Design the piston for a 20 mm air cylinder bore. It works both ways and screws onto the end of a rod. Distances are from its front face.

- Rod end: a 6.96 mm pilot to 2.7, then an M6 thread from 4.7 to 12.5. The front face clamps against a spacer 11.8 mm across.
- Air must not leak along the thread; a 7 × 1 O-ring is available.
- Bore seal: nitrile, 20 × 14 × 2.2.
- Rear cover, piston retracted: face at 13, with a recess 12 across whose floor is at 16. The piston can overrun by 3.1 and must touch neither.
- An air port in the bore wall starts at 11 and must be open when the piston is retracted.
- The rod is guided elsewhere; the piston need not guide it.
- Force: 220 N pushing, 165 N pulling, at 0.7 MPa.
- No hexavalent chromium.
- 20,000 a year.

The thread wants length where the port wants space, so the piston is stepped. The full diameter ends at 9.5 mm, 1.5 mm short of the port. An 11 mm boss carries on to 12.5 mm and enters the cover's recess during overrun. With the boss, 7.8 mm of thread engages; without it, 4.8 mm. Both gaps to the cover are 3.5 mm, against 3.1 of overrun.

I turn it from 6061-T6. The outside is 19.8 mm, 0.1 mm clear a side, so a centred piston touches the bore only with its seal. The seal's groove is 14 mm at its floor and 2.6 wide.

A 7 mm pilot bore, 3 mm deep, centres the piston on the rod without bottoming. At its mouth an 8.6 mm recess, 1.3 deep, holds the O-ring against the pilot with about 18% squeeze.

Two 2.5 mm holes in the rear step, 15 mm apart, take a pin driver. The piston is left bare, without a chromate coat.

The model, in CadQuery:

```python
"""Piston."""

import cadquery as cq

BORE = 20
EDGE = 0.3  # broken edges and the mouths of holes
HEAD_RECESS_D, HEAD_RECESS = 12, 3
PISTON_D, PISTON_L, PISTON_BOSS_D, PISTON_BOSS_L = BORE - 0.2, 12.5, HEAD_RECESS_D - 1, HEAD_RECESS
PISTON_GROOVE_D = 14
PISTON_GROOVE_W = 2.6
PISTON_GROOVE_Z = 4
PILOT_D = 7
PILOT_BORE_L = 3
ROD_GLAND_D = 8.6
ROD_GLAND_L = 1.3
PIN_HOLE_D, PIN_HOLE_DEPTH, PIN_HOLE_PITCH = 2.5, 2, 15  # for a pin driver
STUD_THREAD = 6

piston = (
    cq.Workplane("XY")
    .circle(PISTON_D / 2)
    .extrude(PISTON_L - PISTON_BOSS_L)
    .faces(">Z").edges().chamfer(EDGE)
    .faces(">Z").workplane()
    .circle(PISTON_BOSS_D / 2)
    .extrude(PISTON_BOSS_L)  # the boss lengthens the thread, and the step keeps the rear port open
    .faces(">Z").workplane().hole(STUD_THREAD)
    .faces("<Z").workplane().hole(PILOT_D, PILOT_BORE_L)
    .faces("<Z").workplane().hole(ROD_GLAND_D, ROD_GLAND_L)
    .faces("<Z or >Z").edges().chamfer(EDGE)
)

groove = (
    cq.Workplane("XY", origin=(0, 0, PISTON_GROOVE_Z - PISTON_GROOVE_W / 2))
    .circle(BORE / 2)
    .circle(PISTON_GROOVE_D / 2)
    .extrude(PISTON_GROOVE_W)
)

pin_holes = (
    cq.Workplane("XY", origin=(0, 0, PISTON_L - PISTON_BOSS_L))
    .pushPoints([(-PIN_HOLE_PITCH / 2, 0), (PIN_HOLE_PITCH / 2, 0)])
    .circle(PIN_HOLE_D / 2)
    .extrude(-PIN_HOLE_DEPTH)
)

result = piston.cut(groove).cut(pin_holes)
```
